One piece is to close the back of a robot's moving head, carry a small circuit board and hold the end of a cable chain. Heights are from the top of the beam that the head runs over, depths from the rear face of the head's back plate. That plate has M3 threads at x ±25, height 23 mm. A motor with brake fills heights 75 to 131 mm down to depth 66 mm. The board is 64 x 40 mm with M3 holes on 56 x 32 mm, and goes below the motor. The chain runs from depth 75 mm; its bracket has M3 screws at x -10.7 and 2.3, height 70 mm. The head's casing is 84.6 mm wide inside from height 39 mm up, and its rear flap, at depth 69.8 mm, has screws at x ±36, height 124 mm. Two cables of 4.5 and 3.5 mm come in from behind. The chain tugs with about 10 N; 600 a year.

A foot on the back plate, a shelf under the motor and a wall behind it make one folded strip: 1.5 mm DC01 steel, laser cut, two bends, powder coated.

The shelf's underside lies 32.5 mm above the beam, and standoffs pressed into it hold the board below the motor. The wall's outer face is at depth 69.5 mm. That leaves 2 mm to the brake inside and 0.3 mm to the casing's flap, which the screws pull together.

Shelf and foot are 66 mm wide. From the casing's lower edge up, the wall widens to 83.2 mm and closes the opening with 0.7 mm a side. The sheet is too thin to thread, so clinch nuts take the screws of chain bracket and flap. A 16 mm hole beside the bracket takes a grommet for both cables.

The part in OpenSCAD (millimetres):

```openscad
/*
Head rear cover.

The origin lies on the rear face of the back plate, in the head's middle, at the underside of the shelf: 32.5 mm above the beam's top.
y runs to the rear, z up. Places such as SHELF_LOW and SHELF_REAR are the robot's: there the beam's top is at z 463, the plate's rear face at y 435.
*/

$fn = 96;
eps = 0.01;

CLEARANCE = 3.4;  // M3
X_AT = -4;
SHEET = 1.5;
BEND_R = 1.5;
CLINCH_HOLE = 4.2;  // for M3 clinch nuts and standoffs
TRANSFER_Y = 481;
TRANSFER_PITCH = [56, 32];
BEAM_Z = 406;
H_W = 114;
WEB = -31;
HEAD_LOW = 343;
HEAD_STEP = 159;
LID_SCREWS = [[-36, 587], [36, 587]];  // through the lid's flap into the rear cover, whose tall wall springs up to it
Z_FACE = 394;
Z_PLATE_W = 83.8;
Z_PLATE_T = 10;
SHELF_W = 66;
SHELF_LOW = 495.5;
SHELF_FOOT = 480;
SHELF_REAR = 504.5;
SHELF_TOP = 593;
SHELF_SCREWS = [[-25, 486], [25, 486]];
SHELF_WAY = [-30, 528];
SHELF_WAY_D = 16;
Z_PLATE_REAR = Z_FACE - WEB + Z_PLATE_T;
CHAIN_PITCH = 15;
CHAIN_H = 12;
CHAIN_START = -229;
CHAIN_HEADINGS = concat([for (i = [1:19]) 0],
    [3, 4, 5, 6, 9, 15, 45, 80, 100, 125, 146, 160, 174, 176, 176, 176, 177, 178, 180, 180]);  // of its links
CHAIN_END_SCREWS = [[-15, -7.5], [-15, 7.5]];
CHAIN_BRACKET_OFF = 6;
CHAIN_BRACKET_SCREWS = [[-6.5, -13], [6.5, -13]];
BEAM_TOP = BEAM_Z + H_W / 2;

function sum(v) = v * [for (i = v) 1];

CHAIN_LAST_PIN = [CHAIN_START + CHAIN_PITCH * sum([for (a = CHAIN_HEADINGS) cos(a)]),
                  BEAM_TOP + CHAIN_H / 2 + CHAIN_PITCH * sum([for (a = CHAIN_HEADINGS) sin(a)])];
CHAIN_BRACKET_AT = [CHAIN_LAST_PIN[0] + CHAIN_END_SCREWS[0][0] + CHAIN_BRACKET_OFF,
                    CHAIN_LAST_PIN[1] - CHAIN_H / 2];

SHELF_DEEP = SHELF_REAR - Z_PLATE_REAR;
foot = SHELF_FOOT - SHELF_LOW;
top = SHELF_TOP - SHELF_LOW;
wide = HEAD_LOW + HEAD_STEP - SHELF_LOW;
outer = BEND_R + SHEET;

function shifted(points, dx, dy) = [for (p = points) p + [dx, dy]];

function grid(pitch, about) =
    [for (i = [-0.5, 0.5], j = [-0.5, 0.5]) about + [pitch[0] * i, pitch[1] * j]];

function arc(centre, r, from, to, steps = $fn / 4) =
    [for (i = [0:steps]) let (a = from + (to - from) * i / steps) centre + r * [cos(a), sin(a)]];

// The bent sheet's section: y to the right, z up.
module section() {
    foot_bend = [outer, -BEND_R];
    rear_bend = [SHELF_DEEP - outer, outer];
    polygon(concat(
        [[0, foot], [SHEET, foot]],
        arc(foot_bend, BEND_R, 180, 90),
        arc(rear_bend, outer, 270, 360),
        [[SHELF_DEEP, top], [SHELF_DEEP - SHEET, top]],
        arc(rear_bend, BEND_R, 360, 270),
        arc(foot_bend, outer, 90, 180)));
}

// Holes at (x, z) through an upright sheet whose front face is at y.
module wall_holes(y, points, d)
    for (p = points)
        translate([p[0], y - eps, p[1]])
            rotate([-90, 0, 0])
                cylinder(d = d, h = SHEET + 2 * eps);

// Holes at (x, y) through the shelf.
module shelf_holes(points, d)
    for (p = points)
        translate([p[0], p[1], -eps])
            cylinder(d = d, h = SHEET + 2 * eps);

difference() {
    union() {
        rotate([90, 0, 90])
            linear_extrude(SHELF_W, center = true)
                section();
        translate([0, SHELF_DEEP, (wide + top) / 2])
            rotate([90, 0, 0])
                linear_extrude(SHEET)
                    offset(r = 2) offset(delta = -2)
                        square([Z_PLATE_W - 0.6, top - wide], center = true);
    }

    // foot's screws
    wall_holes(0, shifted(SHELF_SCREWS, 0, -SHELF_LOW), CLEARANCE);

    // standoffs
    shelf_holes(grid(TRANSFER_PITCH, [0, TRANSFER_Y - Z_PLATE_REAR]), CLINCH_HOLE);

    // clinch nuts for the chain's bracket and the lid
    wall_holes(SHELF_DEEP - SHEET,
        shifted(concat(shifted(CHAIN_BRACKET_SCREWS, CHAIN_BRACKET_AT[0] - X_AT, CHAIN_BRACKET_AT[1]), LID_SCREWS),
                0, -SHELF_LOW),
        CLINCH_HOLE);

    wall_holes(SHELF_DEEP - SHEET, shifted([SHELF_WAY], 0, -SHELF_LOW), SHELF_WAY_D);
}
```
